Job: hold a hovercraft's cell up in its bay, and let the owner free it with two fingers.

Datum is the middle of the cell's underside at the clip's place; x across, z up, in mm. The cell is 14 wide and sits above z 0. Either side of it hangs a fixed cheek, 1.7 thick, with its outer face at x ±9.0 and its lower edge at z 2.8. Each cheek has a window 8.4 wide along the cell, from z 9.0 up to the deck's underside at z 12.0. Ribs on the outer faces flank each window at the same 8.4 spacing.

A sponge above the cell pushes it down with about 4 N all the time. The floor is at z -8.2 when the craft is at rest, and nothing may drag on it.

It's opened after every run of about 4 minutes, indoors. Quantity: 250 a year.

Frequent opening by hand suggests a snap with its own release, so the section is an H. The crossbar carries the cell. The upper arms run outside the cheeks and hook into the windows, and two tails hang below. Pinching the tails tilts the arms outward and frees the barbs; I estimate 10 N.

The barbs reach 0.8 mm past the cheeks' outer faces. Each arm is 1.4 mm thick and 9 mm long up to the barb. Going on, it strains by at most 1.5 x 1.4 x 0.8 / 9² = 2.1%, and the crossbar's own flex lowers that. Rounded inner corners spread the bending.

PETG takes this repeatedly if the layers run along the arms, so the clip is printed on its end. One constant section, 8 mm long, suits that and leaves 0.2 mm on each side in the window. The tails are 5 mm long, enough for fingertips, and end 1.8 mm above the floor.

CAD program (CadQuery, mm):

```python
"""Cell clip. An H under the cell, whose underside is z = 0. Its barbs snap into the saddle's windows; a pinch of about 10 N on the two tails lets them go"""

import cadquery as cq

LEAD_IN = 0.3
CELL_W = 14.0
CELL_Z = 8.2
SADDLE_T = 1.7
SADDLE_PLAY = 0.3
SADDLE_HALF = CELL_W / 2 + SADDLE_PLAY + SADDLE_T
CLIP_W = 8.0
CLIP_T = 1.4
CLIP_PLAY = 0.2
CATCH_Z, BARB, BARB_H, PINCH_L = 17.2, 0.8, 2.4, 5.0

inner, catch = SADDLE_HALF + CLIP_PLAY, CATCH_Z - CELL_Z
outer, tip = inner + CLIP_T, SADDLE_HALF - BARB
top, tail = catch + BARB_H, -CLIP_T - PINCH_L
half = [(inner, -CLIP_T), (inner, tail), (outer, tail), (outer, top), (inner + CLIP_T / 2, top), (tip, catch + LEAD_IN), (tip, catch), (inner, catch), (inner, 0)]
clip = (
    cq.Workplane("XZ")
    .polyline(half + [(-x, z) for x, z in reversed(half)])
    .close()
    .extrude(CLIP_W / 2, both=True)
    .edges("|Y")
    .filter(lambda e: e.Center().z < catch / 2)
    .fillet(0.4 * CLIP_T)
)

result = clip
```
